Over each rack in a 600 mm bay, a gap of 40 to 50 mm stays open below a painted steel beam, and this part closes it, standing upright against the beam's rack-side face. From its upper edge and mid-length, it carries two countersunk pot magnets, 25 mm across and 4 mm high, 24 mm down at ±262 mm, each on an M4 screw; it must touch the beam along its whole length, which it laps by 47 to 56 mm. Two grips on the beam side take M4 screws from behind, 72 mm down at ±195 and ±225 mm, and may be shoved with 60 N. Below, a push-on seal grips 10 mm of a 1.5 mm thick edge that points away from the beam, centred 83.25 mm down. Magnet friction alone keeps it at its height, so it should weigh under 1 kg. Yearly need: 3,000.

Magnets on a flat sheet would hold it 4 mm off the beam and leave a slit along the bay. So I emboss a recess 4 mm deep for each, which puts the magnet's face flush and lets the sheet itself lie on the beam. The recess is 38 mm across at the mouth and 30 mm at the floor, with 45° walls and rounded rims. The depth stays under three sheet thicknesses, and the rounded mouth ends 44 mm down, inside the smallest lap.

The sheet is 1.5 mm DC01 steel, which fits the seal and weighs about 0.7 kg. A turret punch makes the outline, holes and recesses in one setting; then the lower edge is folded and the part powder coated.

The flange is 14.5 mm deep, so the seal's 10 mm grip ends clear of the bend. It also stiffens the sheet just below the grips. Flange and recesses rise on the same side. The length is 599.5 mm, to pass its neighbours, and exposed corners have a 2 mm radius.

The part in CadQuery (millimetres):

```python
"""Filler. Handle face on z = 0, magnet edge on x = 0, flange and recesses toward +z."""

import cadquery as cq

SHEET = 1.5  # thickness
CORNER_R = 2  # cut corners that hands meet
RACK_PITCH = 600
BAY_PLAY = 0.5  # room for the coat and the cut's scatter
ROOF_W = RACK_PITCH - BAY_PLAY
FILLER_L, FILLER_W = ROOF_W, 84
FLANGE_H = 14.5
MAGNET_SPAN, MAGNET_INSET = 524, 24
RECESS_D, RECESS_R = 38, 2.5  # embossed, with walls at 45 degrees
MAGNET_H = 4
RECESS_H = MAGNET_H  # the magnets lie flush and draw the sheet flat onto the beam, which shuts that joint
HANDLE_SPAN, HANDLE_INSET = 420, 72
HANDLE_LEGS = 30
M4_CLEAR = 4.5
RECESS_FLOOR = RECESS_D - 2 * RECESS_H
BEND_R = 2 * SHEET  # on the outer face


def row(count, pitch):
    return [(i - (count - 1) / 2) * pitch for i in range(count)]


MAGNETS = [(MAGNET_INSET, y) for y in row(2, MAGNET_SPAN)]
HANDLES = [(HANDLE_INSET, y) for y in row(2, HANDLE_SPAN)]
HANDLE_HOLES = [(x, y + leg) for x, y in HANDLES for leg in row(2, HANDLE_LEGS)]

filler = (
    cq.Workplane("XZ")
    .moveTo(0, 0)
    .lineTo(FILLER_W - BEND_R, 0)
    .tangentArcPoint((FILLER_W, BEND_R), relative=False)
    .lineTo(FILLER_W, FLANGE_H)
    .lineTo(FILLER_W - SHEET, FLANGE_H)
    .lineTo(FILLER_W - SHEET, BEND_R)
    .tangentArcPoint((FILLER_W - BEND_R, SHEET), relative=False)
    .lineTo(0, SHEET)
    .close()
    .extrude(FILLER_L / 2, both=True)
    .edges("(|Z and <X) or (|X and >Z)")
    .fillet(CORNER_R)
)

cone = cq.Solid.makeCone(RECESS_D / 2, RECESS_FLOOR / 2, RECESS_H)
recesses = cq.Workplane("XY").pushPoints(MAGNETS).eachpoint(cone)
filler = filler.union(recesses.translate((0, 0, SHEET))).cut(recesses)

# the tool rounds the hollow corners too, by half a thickness
filler = filler.faces("%CONE").edges("%CIRCLE").edges("<Z or >Z").fillet(RECESS_R)

filler = (
    filler.copyWorkplane(cq.Workplane("XY"))
    .pushPoints(MAGNETS + HANDLE_HOLES)
    .circle(M4_CLEAR / 2)
    .cutThruAll()
)

result = filler
```
